Panel that closes the upper right edge of a robot's body, between door, lid, nose and rear cover.
Datum: the floor under the lid's hinge, on the robot's centre line, x left, y aft, z up.
- Neighbours' edges: nose at y −28, rear cover at y 215, door top at z 526, lid at x −255. Leave even gaps of 2 to 3.
- Its outside continues theirs: x about −320 at z 529, −315 at 560, −304 at 596, −292 at 612, and flat at z 616 from about x −272 inward. It draws in by some 7 toward the rear.
- It sits on a plastic deck with its top at z 613, which reaches out to x −270 at the front and −267 at the rear, from y 12 on.
- No visible fixings. A 25 N push at the lower edge.
- 200 a year.

The only hold is the deck's rim, 10 to 13 mm wide under the flat top, so the panel is bonded there and hangs free down the side.

A 25 N push at the lower edge works on an 84 mm lever: 2.1 N m. Over the 201 mm of 3 mm ABS that the deck holds, that is about 7 MPa in the sheet, and around 0.5 MPa of peel at the bond, which a structural adhesive holds. ABS bonds well to the plastic deck, and 3 mm is also the step from deck to top surface.

Vacuum forming gives the double curve from one simple tool. I keep all the trimmed edges in planes square to the robot's axes, so the panel can be sawn to size without a routing jig. The upper flank carries a field sunk by 0.8 mm.

The model, in CadQuery:

```python
"""Shoulder right."""

import math
import cadquery as cq

SEAM = -28
TOP = 616
SKIN = 3
EMBOSS = 0.8
NOSE_DRAFT = 0.045
TAIL = ((20, 331, 472, 3.8, 0), (140, 333, 475, 3.8, 0), (270, 335, 478, 3.8, 0), (400, 331, 476, 3.8, 0), (500, 324, 471, 3.8, 0), (560, 316, 466, 3.8, 0),
        (596, 305, 458, 3.8, 0), (612, 293, 451, 3.8, 0), (TOP, 283, 446, 3.8, 0), (TOP, 272, 440, 3.8, 0))
SPLIT_Y = 212
SHOULDER_Z = 526
GAP = 3
SHOULDER_FIELD, SHOULDER_FIELD_Z = ((-307, 15), (-303, 175)), 568
LID_HALF = 255
SIDES = (-1, 1)
FAR = 900


def block(x0, x1, y0, y1, z0, z1):
    return cq.Workplane("XY").box(x1 - x0, y1 - y0, z1 - z0, centered=False).translate((x0, y0, z0))


def skin_point(rows, s, angle):
    """The skin at row s, which may lie between two rows, and at an angle from the centre line."""
    before, after = (tuple(2 * p - q for p, q in zip(rows[a], rows[b])) for a, b in ((0, 1), (-1, -2)))
    k = min(max(int(s), 0), len(rows) - 2)
    t = s - k
    weights = ((1 - t) ** 3, 3 * t**3 - 6 * t * t + 4, -3 * t**3 + 3 * t * t + 3 * t + 1, t**3)
    z, half, reach, full, rise = (sum(w * v for w, v in zip(weights, column)) / 6 for column in zip(*(before, *rows, after)[k:k + 4]))
    c, s = math.cos(math.radians(angle)), math.sin(math.radians(angle))
    r = (max(c, 0) ** full + abs(s) ** full) ** (-1 / full)
    y = reach * r * c
    return cq.Vector((half + NOSE_DRAFT * y * (reach < 0)) * r * s, SEAM + y, z - rise * y)


def hull(rows, inset=0):
    """The solid inside the skin, or inside a surface that lies inset under it."""
    sections, floor = [], cq.Vector(0, rows[0][4], 1).normalized()
    for s in (k / 3 for k in range(3 * len(rows) - 2)):
        points = []
        for angle in range(-98, 99, 7):
            upward = skin_point(rows, s + 0.0001, angle) - skin_point(rows, s - 0.0001, angle)
            around = skin_point(rows, s, angle + 0.01) - skin_point(rows, s, angle - 0.01)
            outward = upward.normalized().cross(around).normalized() * math.copysign(1, rows[0][2])
            if s == 0 and rows[0][0] != rows[1][0]:
                outward = outward - floor * outward.dot(floor)  # an open lower edge stays in its plane
            points.append(skin_point(rows, s, angle) - outward * inset)
        sections.append(cq.Wire.assembleEdges([
            cq.Edge.makeSpline(points, parameters=list(range(len(points)))),
            cq.Edge.makeLine(points[-1], points[0]),
        ]))
    return cq.Workplane(obj=cq.Solid.makeLoft(sections))


def shoulder_form(inset):
    """The right shoulder, with its sunk field."""
    ends = [(x + inset, y + way * inset / 2) for (x, y), way in zip(SHOULDER_FIELD, SIDES)]
    corners = (*ends, *((-340, y) for x, y in ends[::-1]))
    bottom = cq.Wire.makePolygon([cq.Vector(x, y, SHOULDER_FIELD_Z - 0.7 * inset) for x, y in corners], close=True)
    top = bottom.offset2D(40 * math.tan(math.radians(3)), "intersection")[0].translate(cq.Vector(0, 0, 40))
    field = cq.Workplane(obj=cq.Solid.makeLoft([bottom, top])).cut(hull(TAIL, inset + EMBOSS))
    return (
        hull(TAIL, inset)
        .intersect(block(-FAR, -LID_HALF + 20, SEAM - 20, SPLIT_Y + 20, SHOULDER_Z - 8, FAR))
        .cut(field)
    )


def make_shoulder_right():
    return (
        shoulder_form(0)
        .intersect(block(-FAR, -LID_HALF - 2, SEAM + GAP, SPLIT_Y + 1, SHOULDER_Z + GAP, FAR))
        .cut(shoulder_form(SKIN))
    )


result = make_shoulder_right()
```
